On a vacuum gripper, a sliding carrier is pushed up by a coil spring and may travel exactly 6 mm. One part must keep the spring upright and stop the carrier at both ends.

The spring is 22.4 mm wide inside and stands on a fixed steel plate 8 mm thick; the hole in that plate will be cut to suit your part. With the carrier down, its lug is 72 mm above the plate's top. From the lug a shoulder screw hangs down through the spring. Its shoulder is 10 mm across and 90 mm long, and its head is 16 mm across. A separate ball rail guides the carrier, so the screw must not rub.

Loaded, the carrier presses down with 420 N, of which the spring takes 186 N. Number needed: 150 a year.

A plain tube does all three jobs: the spring stands round it, the lug rests on its top, and the screw's head comes up against its foot. It is sawn from steel tube, S235, and welded into the plate.

The length sets the travel: 90 mm of shoulder less 6 mm makes 84 mm. With its top 72 mm above the plate, it passes through the 8 mm plate and stands out 4 mm below. The weld goes there, a fillet with 3 mm legs: on top it would lie under the spring's end coil, which is only 2.2 mm from the tube.

Outside it is 18 mm, which leaves the spring 2.2 mm all round. The wall is 3 mm, so the bore is 12 mm and the 10 mm screw has 1 mm on every side. The 16 mm head still overlaps the foot by 2 mm all round. The remaining 234 N on the top face, 141 mm², are under 2 MPa, so ordinary tube is strong enough.

The model, in build123d:

```python
"""Spring guide."""

from functools import cache
from build123d import *

CARRIER_TRAVEL = 6
SPRING_GUIDE, LIMIT_SCREW = (18, 3), (10, 90)
UPWARD = (Align.CENTER, Align.CENTER, Align.MIN)
SPRING_GUIDE_L = LIMIT_SCREW[1] - CARRIER_TRAVEL


@cache
def make_spring_guide():
    """The carrier's lug stands on its top, and the shoulder screw's head rises against its foot; z from the foot, 12 below the plate's top."""
    return make_sleeve(SPRING_GUIDE[0] - 2 * SPRING_GUIDE[1], SPRING_GUIDE[0], SPRING_GUIDE_L)


@cache
def make_sleeve(bore, d, h):
    with BuildPart() as p:
        Cylinder(d / 2, h, align=UPWARD)
        Hole(bore / 2)
    return p.part


result = make_spring_guide()
```
